The air hose of a therapy glove needs a plug for the pump unit's port. Patients plug it in and pull it out daily, with one good hand.

Datum is the face of the port. Its bore is 7.7 mm and 11 mm deep. A spring latch, 1.6 mm thick, is centred 2.5 mm inside and closes to 5.6 mm across. The seal is a standard O-ring, 5 x 1.5 mm, carried by the plug. The hose is silicone, 4 mm inside and 7 mm outside, and comes straight from behind.

Air runs from 0.8 bar of vacuum to 1.5 bar at 5 L/min; don't choke it below a 2.5 mm bore. The hose may be tugged with 15 N while latched. Yearly need: 20,000.

Daily plugging asks for a slippery, hard-wearing plastic, so the plug is acetal, injection moulded between split halves with two core pins that meet in the bore.

The spigot is 7.5 mm across and 10 mm long, with 0.1 mm of clearance all round in the port and a chamfered nose. A 0.8 mm chamfer would leave a flat end 5.9 mm across, which butts against the closed latch by 0.15 mm on each side instead of wedging it open. So the chamfer is 1.2 mm, for an end 5.1 mm across, which enters the latch with 0.25 mm to spare on each side. Two grooves, each 2 mm wide with a 5.35 mm root, sit 2.5 mm and 6.5 mm from the shoulder. The first takes the latch, the second the O-ring. The gap at the ring is (7.7 - 5.35)/2 = 1.18 mm, which squeezes the 1.5 mm cord by about a fifth. Under the latch groove about 15 mm² of wall remains, so a 15 N tug makes 1 MPa.

The grip is 10 mm across with an 8.1 mm waist for the fingers. Behind it a barb with a 5.4 mm crest holds the 4 mm hose. The bore is 2.6 mm at its narrowest.

CAD program (CadQuery, mm):

```python
"""Hose plug. Goes into the pump unit's glove port; its barb points to -y. The origin is at the rear of the grip; the port's face is at y = 9."""

import cadquery as cq

BARB_D, BARB_SHANK, BARB_LENGTH, AIR_BORE = 5.4, 4.8, 7, 2.6  # for 4 mm tube
BARB_CONE, BARB_LAND, BARB_LIP = 3, 0.3, 0.95
PLUG_D, PLUG_GRIP, PLUG_BORE, PLUG_STEP = 10, 9, 3.2, 1.5
SPIGOT_D, PLUG_SPIGOT, PLUG_LATCH_AT, PLUG_SEAL_AT = 7.5, 10, 2.5, 6.5
SEAL_ROOT = 5.35
SEAL_GROOVE = 2
NOSE_CHAMFER = 1.2  # the end must enter the port's latch, which closes to 5.6 across


def turned(points):
    """A solid turned about the y axis from its half profile."""
    return cq.Workplane("XY").polyline(points).close().revolve(360, (0, 0), (0, 1))


def barb(root, reach):
    """A hose barb along -y: its shank starts at root, and the tube covers it from reach on."""
    tip = reach - BARB_LENGTH
    catch = tip + BARB_CONE + BARB_LAND
    return turned([(0, root), (BARB_SHANK / 2, root), (BARB_SHANK / 2, catch), (BARB_D / 2, catch), (BARB_D / 2, catch - BARB_LAND), (AIR_BORE / 2 + BARB_LIP, tip), (0, tip)])


def spigot_core():
    end = PLUG_GRIP + PLUG_SPIGOT
    return turned([(0, PLUG_STEP), (PLUG_BORE / 2 - 0.2, PLUG_STEP), (PLUG_BORE / 2, end), (0, end)])


nose, seal = PLUG_GRIP + PLUG_SPIGOT, PLUG_GRIP + PLUG_SEAL_AT
plug = turned([(0, 0), (PLUG_D / 2 - 0.5, 0), (PLUG_D / 2, 0.5), (PLUG_D / 2, 2), (SPIGOT_D / 2 + 0.3, 3), (SPIGOT_D / 2 + 0.3, PLUG_GRIP - 3), (PLUG_D / 2, PLUG_GRIP - 2), (PLUG_D / 2, PLUG_GRIP), (SPIGOT_D / 2, PLUG_GRIP), (SPIGOT_D / 2, nose - NOSE_CHAMFER), (SPIGOT_D / 2 - NOSE_CHAMFER, nose), (0, nose)])
for y in (seal, PLUG_GRIP + PLUG_LATCH_AT):  # for the O-ring, and for the port's latch
    groove = cq.Workplane("XZ", origin=(0, y, 0)).circle(SPIGOT_D).circle(SEAL_ROOT / 2).extrude(SEAL_GROOVE / 2, both=True)
    plug = plug.cut(groove)
plug = plug.union(barb(1, 0))
plug = plug.cut(cq.Workplane("XZ").circle(AIR_BORE / 2).extrude(BARB_LENGTH, both=True))
plug = plug.cut(spigot_core())

result = plug
```
